Two stainless plates, each 2 mm thick, form the tether anchor of a hull-cleaning robot: one stands upright, and the other leans toward it by 23° from behind. Near the top they need a pair of links, 30 mm apart, and this is one of them. Measured from the upright plate's rear face and top edge, the leaning plate's near face starts 8.4 mm back and 1.7 mm down, and its head runs 15 mm along the slope; both plates have slots 2.15 x 6.15 mm, centred 7.5 mm from their top edges. A 300 N fore-and-aft pull on the tether sends about 790 N down the leaning plate, shared by the pair; sea water, 1,000 a year.

Each link passes about 395 N from one plate to the other, mostly as shear in its own plane, so a small flat plate is enough. It is cut by laser from the same 2 mm 316 as its neighbours and welded to them; like metals weld cleanly and do not corrode each other.

The outline fills the wedge between the plates: 8.4 mm wide at the top, with a rear edge that leans 23° and follows the sloping head for its full 15 mm. Over 15 x 2 mm, 395 N makes 13 MPa. The front edge is 29 mm long, which lengthens the weld on the upright plate.

A 6 mm tenon on each edge sets height and angle, so the anchor can be put together without measuring. The tenons reach 1.8 mm into 2 mm plate and stay below the far face.

CAD program (FreeCAD, mm):

```python
"""Anchor gusset. Joins the heads of the upright plate (frame) and the leaning plate (stay).
x runs to the rear and y up; the upright plate's rear face is at x = 63, and its top edge at y = 279."""

import math
import FreeCAD as App
import Part
from FreeCAD import Vector

TETHER_AT = (9, 50)
CLAMP_Z = 248
CLAMP_H = 62
CLAMP_T = 22
FRAME_T = 2
TENON = 6
STAY_Y = 138
STAY_LEAN = 23
STAY_H = 168
STAY_HEAD = 15
FOOT_Z = 123
FRAME_Y, CLAMP_TOP = TETHER_AT[1] + (CLAMP_T + FRAME_T) / 2, CLAMP_Z + CLAMP_H / 2


def radial(r, angle, centre=Vector(0, 0, 0)):
    return centre + Vector(r * math.cos(math.radians(angle)), r * math.sin(math.radians(angle)), 0)


front, face = FRAME_Y + FRAME_T / 2, radial(-FRAME_T / 2, STAY_LEAN, Vector(STAY_Y, FOOT_Z, 0))
top, middle, low = (radial(STAY_H - STAY_HEAD * k / 2, 90 + STAY_LEAN, face) for k in range(3))

outline = Part.makePolygon([
    Vector(front, top.y, 0),
    Vector(front, CLAMP_Z, 0),
    Vector(front + 3, CLAMP_Z, 0),
    low,
    top,
    Vector(front, top.y, 0),
])
gusset = Part.Face(outline).extrude(Vector(0, 0, FRAME_T))

tenon_l = 2 * FRAME_T - 0.4
tenon = Part.makeBox(tenon_l, TENON, FRAME_T, Vector(-tenon_l / 2, -TENON / 2, 0))
frame_tenon = tenon.translated(Vector(front, CLAMP_TOP - STAY_HEAD / 2, 0))
stay_tenon = tenon.rotated(Vector(0, 0, 0), Vector(0, 0, 1), STAY_LEAN).translated(middle)

result = gusset.multiFuse([frame_tenon, stay_tenon]).removeSplitter()
Part.show(result)
```
